The top of the housing that encloses a robot mower's two blades. Ten a year.

From the right spindle, x to the left and y to the rear:
- The left spindle is at 525.2, −54.
- Each blade sweeps a radius of 267.5. A wall with inside radius 280, 2 thick, is welded under the top round each, and the walls meet between the blades.
- At each spindle a housing of 54 diameter reaches down through the top, with a hub of 60 at its foot. The top is fitted from below, over the hubs. Both may be set 4 either way in x.
- M8 bolts hang the top from four pillars at x −230 and 755.2, y −129 and 75, and from a collar on top at each spindle, 130 × 84, with bolts 50 either side in x.
- The whole must pass a bay 653 long.
- A stump may push the wall with 1,500 N. Wet grass and stones fly beneath.

One flat sheet covers both blades and ties the two walls together, so the sideways force of a push on one wall runs through the sheet in its own plane, where even thin steel is stiff. 1.5 mm of S235 is enough for that, with four pillars and two collars to hold it flat.

The push also tips the wall, for it lands up to 80 mm below the sheet: 1,500 N × 80 mm is 120 N m. In bending the sheet yields at 235 × 1.5² / 6 = 88 N mm per mm of edge, so it would take 1.4 m of edge to bear that alone. Each wall therefore needs a hoop of 10 mm round bar welded round its outside near the foot, to spread the push. Before the first machine mows, push a wall's foot with 1,500 N, the blades at rest: it must stay clear of the blade's sweep, which is only 8.5 mm away at the end of the spindle's setting.

The outline is two circles of radius 282 that run into each other. It ends flush with the walls' outer faces, so the weld runs along one edge, and no rim of the sheet sticks out to catch. The sheet is 618 long, which leaves the bay 35 mm for what is added outside the walls. The hoops take 20 of that, 10 at each end, and 15 mm stays free.

The hub holes are 72 mm: 60 for the hub, 8 for its setting, and 2 mm clear on each side at the end of that travel, so the top always goes on over the hubs. The collars cover what stays open round the housings. The eight bolt holes are 9 mm.

It is laser cut, and powder coated once the walls are on.

The part in CadQuery (millimetres):

```python
"""Blade hood. The top of a mulching deck that is closed all round.

The right spindle stands at x -283, y -47, and the sheet's upper face lies on z = 0.
"""

import math
import cadquery as cq

SIDES = (-1, 1)  # right, left
CLEAR = {4: 4.5, 6: 6.6, 8: 9, 10: 11}  # clearance holes
SHEET = 2
MODULE_Y = -74
BEAM_GAUGE = 204
BEAM_Y = (MODULE_Y - BEAM_GAUGE / 2, MODULE_Y + BEAM_GAUGE / 2)
TOOTH_PITCH = 8
PULLEY_TEETH = 28
CROSS_TEETH = 160
SPINDLE_SPAN = (CROSS_TEETH - PULLEY_TEETH) * TOOTH_PITCH / 2
RIGHT_SPINDLE_X, STAGGER, SPINDLE_SLIDE = -283, 27, 4  # the spindles slide so far each way, to tighten the cross belt
SPINDLE_X = (RIGHT_SPINDLE_X, RIGHT_SPINDLE_X + math.sqrt(SPINDLE_SPAN ** 2 - (2 * STAGGER) ** 2))
SPINDLE_AT = [(x, MODULE_Y - s * STAGGER) for x, s in zip(SPINDLE_X, SIDES)]
BLADE_HUB_D = 60
HOOD_T = 1.5
HOOD_R = 280
PILLAR_OUT = 230
PILLAR_X = [x + s * PILLAR_OUT for x, s in zip(SPINDLE_X, SIDES)]
COLLAR_BOLT = 50
PILLARS = [(x, y) for x in PILLAR_X for y in BEAM_Y]
COLLAR_BOLTS = [(x + s * COLLAR_BOLT, y) for x, y in SPINDLE_AT for s in SIDES]

right, left = [
    cq.Workplane("XY").moveTo(x, y).circle(HOOD_R + SHEET).extrude(-HOOD_T)
    for x, y in SPINDLE_AT
]
hood = (
    cq.Workplane("XY")
    .add(right.union(left))
    .pushPoints(SPINDLE_AT)
    .hole(BLADE_HUB_D + 2 * (SPINDLE_SLIDE + 2))
    .pushPoints(PILLARS + COLLAR_BOLTS)
    .hole(CLEAR[8])
)

result = hood
```
